Closes the top of a robot's lower leg and holds the column on which the body slides. Datum: leg centre at the plate's top face, x towards the neighbouring leg.
- Leg: box tube 150 × 130 × 4 mm; its faced end lies 4 mm below the datum.
- Steel column: 60.07 mm outside, 52.3 mm bore, at x = 25, pressed in. Five cables enter it from below.
- The body's guide comes to rest 50 mm above the datum, around the column.
- Actuator foot: two M6 threads at (-55, 19) and (-37, 19).
- Four M8 tie bolts on a 120 × 100 mm grid run down through the leg.
- Side rail: two M8 screws through the +x wall at y = ±38, 13 mm down.
- Bellows: four M4 screws, 80 × 106 mm apart.
- Parts inside the leg end 30 mm below the datum.
- Side load: 580 N at the ground, 785 mm below.
- 80 a year, outdoors.

The column must stand square to the leg, so plate and boss are milled from one piece of 6061. A separate boss would add a joint at the most loaded place.

The boss is 84 mm across and 50 mm high, and its top is the body's lower stop. The column sits 60 mm deep. At the middle of that seat the moment is 580 × 0.805 = 467 N m, and the edge pressure is 6M / (d × L²) = 13 MPa.

Below the seat a 52 mm bore passes the cables, and a 70 mm recess gives them room to bend in.

A 4 mm lip rests on the tube's end. The 140 × 120 mm spigot is set 1 mm towards the rail, so it lies against that wall and the rail's screws do not pull the wall in. The other sides keep clearance for the tube's tolerance.

The plate is 25 mm thick. The actuator's screw heads are sunk 15 mm into its underside.

CAD program (CadQuery, mm):

```python
"""Head plate. Closes the lower leg and carries the column and the actuator's foot.

The origin is the leg's centre at the plate's underside, 25 mm below the datum. Constants that end in _Z are heights above the ground.
"""

import cadquery as cq

LEG_X, LEG_Y, LEG_WALL, LEG_R = 150, 130, 4, 3
BELLOWS_Z = 785
HEAD_T = 25
LIP_T = 4
PLUG_PLAY = 1
HEAD_Z = BELLOWS_Z - HEAD_T
TIE_BOLTS, TIE_SINK = (120, 100), (14, 10)  # they clamp the leg's tube between this plate and the one at its foot
RAIL_SCREW_Y, RAIL_SCREW_Z = 38, (586, 772)
COLUMN_X = 25
COLUMN_Z = 775
COLUMN_D = 60
BOSS_D, BOSS_H, HEAD_BORE, HEAD_RECESS = 84, 50, 52, (70, 12)  # the column's seat on the head plate, and the cables' way into it
SLEEVE_Z = BELLOWS_Z + BOSS_H  # fully lowered, the guide sleeve stands on the boss
RAM_X = -46
RAM_Y = 19
CLEVIS_SCREW_X = 9
BRIDGE_T = 10
BELLOWS_TABS = (80, 106)
PITCH = {3: 0.5, 4: 0.7, 5: 0.8, 6: 1, 8: 1.25, 10: 1.5, 12: 1.75, 16: 2}
TAP_DRILL = {3: 2.5, 4: 3.3, 5: 4.2, 6: 5, 8: 6.8, 10: 8.5, 12: 10.2}
CLEAR = {3: 3.4, 4: 4.5, 5: 5.5, 6: 6.6, 8: 9, 10: 11, 12: 13.5, 16: 16.5}
RUN_OUT = 3  # pitches drilled beyond a blind thread

PLUG_X, PLUG_Y, PLUG_R = LEG_X - 2 * (LEG_WALL + PLUG_PLAY), LEG_Y - 2 * (LEG_WALL + PLUG_PLAY), 4
COLUMN_SEAT = SLEEVE_Z - COLUMN_Z
CLEVIS_SINK = HEAD_T - BRIDGE_T


def blind_thread(d, depth):
    """The sizes of a blind thread and its tap drill, as cboreHole takes them."""
    return TAP_DRILL[d], d, depth, depth + RUN_OUT * PITCH[d]


def underside(x, y):
    return cq.Workplane(cq.Plane(origin=(x, y, 0), xDir=(1, 0, 0), normal=(0, 0, -1)))


def leg_plug(thick, lip_z):
    """A spigot that enters the lower leg, with a lip for the tube's faced end."""
    spigot = (
        cq.Workplane("XY", origin=(PLUG_PLAY, 0, 0))
        .box(PLUG_X, PLUG_Y, thick, centered=(True, True, False))
        .edges("|Z")
        .fillet(PLUG_R)
    )
    lip = (
        cq.Workplane("XY", origin=(0, 0, lip_z))
        .box(LEG_X, LEG_Y, LIP_T, centered=(True, True, False))
        .edges("|Z")
        .fillet(LEG_R)
    )
    return spigot.union(lip)


top = cq.Workplane("XY", origin=(0, 0, HEAD_T))
boss = cq.Workplane("XY", origin=(COLUMN_X, 0, HEAD_T)).circle(BOSS_D / 2).extrude(BOSS_H)
plate = leg_plug(HEAD_T, HEAD_T - LIP_T).union(boss)

# column seat, with the cables' way in from below
plate = (
    plate.copyWorkplane(cq.Workplane("XY", origin=(COLUMN_X, 0, HEAD_T + BOSS_H)))
    .cboreHole(HEAD_BORE, COLUMN_D, COLUMN_SEAT)
    .copyWorkplane(underside(COLUMN_X, 0))
    .hole(*HEAD_RECESS)
)

# clevis screws, sunk from below
plate = (
    plate.copyWorkplane(underside(RAM_X, RAM_Y))
    .rarray(2 * CLEVIS_SCREW_X, 1, 2, 1)
    .cboreHole(CLEAR[6], 11, CLEVIS_SINK)
)

# tie bolts and bellows tabs
plate = (
    plate.copyWorkplane(top)
    .rarray(*TIE_BOLTS, 2, 2)
    .cboreHole(CLEAR[8], *TIE_SINK)
    .copyWorkplane(top)
    .rarray(*BELLOWS_TABS, 2, 2)
    .cboreHole(*blind_thread(4, 10))
)

# rail screws
plate = (
    plate.copyWorkplane(cq.Workplane("YZ", origin=(LEG_X / 2 - LEG_WALL, 0, RAIL_SCREW_Z[1] - HEAD_Z)))
    .rarray(2 * RAIL_SCREW_Y, 1, 2, 1)
    .cboreHole(*blind_thread(8, 18))
)

result = plate
```
